- Grips a moving foot's cable where its free loop begins, so the loop can't drag on the still run above.
- It sits in a shallow pocket of a metal beam. Origin: on the pocket's floor at its centre line; x down the leg, y forward, z out of the floor, in mm.
- The pocket's walls are 18.2 apart at x = -5 and 17.2 apart at x = 5.
- M3 thread in the floor, 3.5 forward of the centre line.
- The cable is 5 across and lies 4.1 behind the centre line. It comes along the floor from above, and below the clip it bends away from the floor at every step.
- Squeeze on the jacket about 30 N.
- Five a year.

One screw beside the cable would let a clip swivel, so the pocket's walls have to hold it. The block is 10 mm long and tapers from 17.6 to 16.6 mm, which leaves 0.3 mm at each wall. That odd shape suits printing, and PA12 is kind to the jacket.

The cable's way is 5.6 mm wide and 4.4 mm high, so it squeezes the 5 mm cable by 0.6 mm. The roof is flat over the upper half only. Below that it rises in a 15 mm radius, three cable diameters, so the cable bends round a curve and not over an edge.

The block is 7 mm high, which leaves 2.6 mm of roof over the grip. The screw's 3.4 mm hole has 3.1 mm of material between it and the cable.

The model, in FreeCAD:

```python
"""Cable clip."""

import math

import FreeCAD as App
import Part
from FreeCAD import Vector

LEAD_IN = 0.3
SIDES = (-1, 1)
CLEAR = {2: 2.2, 2.5: 2.9, 3: 3.4, 4: 4.5, 5: 5.5, 6: 6.6, 10: 10.5}
CLIP_L = 10
CLIP_H = 7
CLIP_HALVES = (8.8, 8.3)
CLIP_CABLE_Y = -4.1
CLIP_SCREW_Y = 3.5
FOOT_CABLE_D = 5
GRIP = 0.6
GRIP_FLARE_R, GRIP_FLARE = 3 * FOOT_CABLE_D, 22  # the roof opens in an arc, which keeps the cable from kinking


def both_sides(half):
    """An outline that is symmetric about its first axis, from one side of it."""
    return half + [Vector(p.x, -p.y, p.z) for p in reversed(half)]


def grip_face(start, end, floor):
    """The side line of a face that squeezes the foot's cable onto a floor from start to end, and then curves away from it.

    Returns the start of the line, then the start, middle and end of the arc.
    """
    way, low, angle = math.copysign(1, end - start), floor + FOOT_CABLE_D - GRIP, math.radians(GRIP_FLARE)
    arc = [
        Vector(end + way * GRIP_FLARE_R * math.sin(a), 0, low + GRIP_FLARE_R * (1 - math.cos(a)))
        for a in (0, angle / 2, angle)
    ]
    return [Vector(start, 0, low)] + arc


corners = both_sides([Vector(side * CLIP_L / 2, half, 0) for side, half in zip(SIDES, CLIP_HALVES)])
clip = Part.Face(Part.makePolygon(corners + corners[:1])).extrude(Vector(0, 0, CLIP_H))
clip = clip.makeFillet(1, [e for e in clip.Edges if e.BoundBox.ZLength > CLIP_H / 2])
clip = clip.makeChamfer(LEAD_IN, [e for e in clip.Edges if e.CenterOfMass.z < 1e-4])

# the cable's channel, open at the floor and at both ends
roof, way = grip_face(-CLIP_L / 2 - 1, 0, 0), (FOOT_CABLE_D + GRIP) / 2
start, bend, middle, end = roof
edges = [Part.LineSegment(start, bend).toShape(), Part.Arc(bend, middle, end).toShape()]
edges += Part.makePolygon([end, Vector(end.x, 0, -1), Vector(start.x, 0, -1), start]).Edges
channel = Part.Face(Part.Wire(edges)).extrude(Vector(0, 2 * way, 0))
clip = clip.cut(channel.translated(Vector(0, CLIP_CABLE_Y - way, 0)))

clip = clip.cut(Part.makeCylinder(CLEAR[3] / 2, CLIP_H + 2, Vector(0, CLIP_SCREW_Y, -1)))

result = clip
Part.show(result)
```
